Please design one of the two uprights of a tow pin unit. It supports the pin's head block, keeps a plate on the pin from turning and carries the pin's two position switches. 200 a year, in a dusty bay.

Datum: pin axis, heights from the floor. The head block's side face is at y −48, with M6 threads at x ±30, height 221. The upright stands on a 3 mm base plate, top at 28, with 7 mm screw holes at x ±30, y −30, reached only from below once the unit is in.

The plate on the pin has a tab, 12 wide and 6 thick, which points at the upright and ends at y −58. Its underside travels from 136.7 down to 81.7; a rubber stop lets it overshoot upward by 1.5. Beside the tab, the plate's edge at y −44.5 is sensed by M8 × 1 switches with a 2 mm range, at both ends of travel.

Take half of the 325 N tow pull, along x at 290 high.

An upright with a foot is a single bend, so I cut it from 4 mm S235 by laser, fold it and zinc-plate it. It is 90 mm wide and 202 mm high. Half the pull, 163 N at 262 mm above the base, bends the 4 × 90 mm section edgewise with about 8 MPa.

The tab runs in a slot 13 mm wide, which leaves 0.5 mm on each side and so stops the plate from turning. The slot reaches from 81.2 to 145.2 mm: 0.5 mm below the lowest position and 2.5 mm above the highest, so the tab never strikes its end when the rubber gives.

Two M8 × 1 threads at x 24, heights 84.7 and 139.7, hold the switches level with the plate's middle at both ends. Four millimetres give them four turns.

The foot is 32 mm long and turns inward. Two 8.7 mm holes take clinched M6 nuts, so the screws can come from below. Two 6.6 mm holes at the top meet the head block.

The part in CadQuery (millimetres):

```python
"""Guide cheek, the upright with the slot. Its origin lies in the outer face, at the foot's underside: y 0 here is the brief's y -52, and z 0 is height 28."""

import cadquery as cq

SIDES = (-1, 1)  # left, right; front, back
CLEAR = {3: 3.4, 4: 4.5, 5: 5.5, 6: 6.6, 8: 9}  # clearance holes, ISO 273 medium
CLINCH_HOLE = {3: 4.2, 4: 5.4, 5: 6.4, 6: 8.7}

FLOOR = 25
BASE_T = 3
BASE_Z = FLOOR + BASE_T
STROKE = 55
PIN_Z = 131
PIN_NECK_L = 12
FOLLOWER_T = 6
TAB_W = 12
TAB_PLAY = 0.5
FOLLOWER_PLAY = 0.3
FOLLOWER_Z = PIN_Z + PIN_NECK_L - FOLLOWER_PLAY - FOLLOWER_T
CAM_CLEAR = 2
THROW = (STROKE + CAM_CLEAR) / 2
HEAD_Z = 213
HEAD_T = 16
HEAD_X = 45
HEAD_SIDE_X = 30
HEAD_MID = HEAD_Z + HEAD_T / 2
CHEEK_T, CHEEK_H, CHEEK_FOOT, CHEEK_SCREW = 4, 202, 32, 22
SWITCH_AT = [(24, FOLLOWER_Z + FOLLOWER_T / 2 - drop) for drop in (0, STROKE)]


def angle_section(leg, foot, t, r):
    """A right-angle bend on the YZ plane: its heel at the origin, the leg along z, the foot along y."""
    return (
        cq.Workplane("YZ")
        .moveTo(r + t, 0)
        .lineTo(foot, 0)
        .lineTo(foot, t)
        .lineTo(t + r, t)
        .tangentArcPoint((t, t + r), relative=False)
        .lineTo(t, leg)
        .lineTo(0, leg)
        .lineTo(0, r + t)
        .tangentArcPoint((r + t, 0), relative=False)
        .close()
    )


# What is cut from the leg: x as in the brief, y above the floor
openings = (
    cq.Workplane("XZ", origin=(0, 0, -BASE_Z))
    .pushPoints([(e * HEAD_SIDE_X, HEAD_MID) for e in SIDES])
    .circle(CLEAR[6] / 2)
    .extrude(-CHEEK_T)
    .pushPoints([(0, FOLLOWER_Z - STROKE - TAB_PLAY)])
    .rect(TAB_W + 2 * TAB_PLAY, 2 * THROW + FOLLOWER_T + 2 * TAB_PLAY, centered=(True, False))
    .extrude(-CHEEK_T)
    .pushPoints(SWITCH_AT)
    .circle(8 / 2)  # M8 x 1
    .extrude(-CHEEK_T)
)

foot_holes = (
    cq.Workplane("XY")
    .pushPoints([(e * HEAD_SIDE_X, CHEEK_SCREW) for e in SIDES])
    .circle(CLINCH_HOLE[6] / 2)
    .extrude(CHEEK_T)
)

plate = (
    angle_section(CHEEK_H, CHEEK_FOOT, CHEEK_T, CHEEK_T)
    .extrude(HEAD_X, both=True)
    .cut(openings)
    .cut(foot_holes)
)

result = plate
```
